The rear axle of a small vehicle is held lengthwise by links. This piece carries the front ends of two links, one above the other, on the inner side of their eyes. A second support does the same on the outer side, 22 mm away.

Heights are from the floor, distances from the rear face of two steel frame tubes.
- The tubes' rear faces span heights 125 to 150 mm and 283 to 308 mm.
- Link pivots: M10 bolts across the vehicle, 19.5 mm behind the face, at heights 104 and 196 mm.
- Each bolt clamps a 21.8 mm wide steel sleeve between the two supports.
- Load on this piece when the brake closes: 470 N at the lower pivot and 250 N the other way at the upper, both lengthwise.
- A deck lies at 308 mm.

The yearly need is 600, for left and right sides alike.

One upright plane, square to the pivots, meets both pivots and both tubes, so a flat plate does the job. It is laser-cut from 4 mm S235 and welded by its straight front edge to the two tubes. Being flat, it serves either side.

The lower pivot hangs 21 mm below its tube. There the plate is 34.5 mm wide, and 470 N × 21 mm = 9.9 N m gives about 12 MPa. Strength is ample; the width is there to surround the bolts. The holes are 10.3 mm, with 15 mm from their centres to the rear edge and 14 mm to the bottom.

Above the upper pivot the plate tapers to 14 mm. It ends at 301.5 mm, which leaves 18.5 mm to weld on the upper tube and stays clear of the deck. The two rear corners beside the pivots are rounded.

The part in CadQuery (millimetres):

```python
"""Inner link lug. x runs rearward, with the tubes' rear face at x = 182.5; y is the height from the floor."""

import cadquery as cq

BOTH = (-1, 1)
TYRE_R = 150
AXLE_Z = TYRE_R
TUBE = 25
DECK_Z = 310
DECK_T = 2
LUG_T = 4
TOP_Z = DECK_Z - DECK_T - TUBE / 2
BAY_REAR = 182.5
LINK_X = 202
LINK_RISE = 46
LINK_HOLE = 10.3

top = TOP_Z + 6

low, nose = AXLE_Z - LINK_RISE - 14, LINK_X + 15
shoulder = AXLE_Z + LINK_RISE + 14

lug = (
    cq.Workplane("XY")
    .polyline([(BAY_REAR, low), (nose, low), (nose, shoulder), (BAY_REAR + 14, top), (BAY_REAR, top)])
    .close()
    .extrude(LUG_T)
)
for x, y, radius in [(BAY_REAR, low, 3), (nose, low, 12), (nose, shoulder, 15)]:
    lug = lug.edges(cq.selectors.NearestToPointSelector((x, y, LUG_T / 2))).fillet(radius)

lug = (
    lug.faces(">Z")
    .workplane(origin=(0, 0, 0))
    .pushPoints([(LINK_X, AXLE_Z + s * LINK_RISE) for s in BOTH])
    .hole(LINK_HOLE)
)

result = lug
```
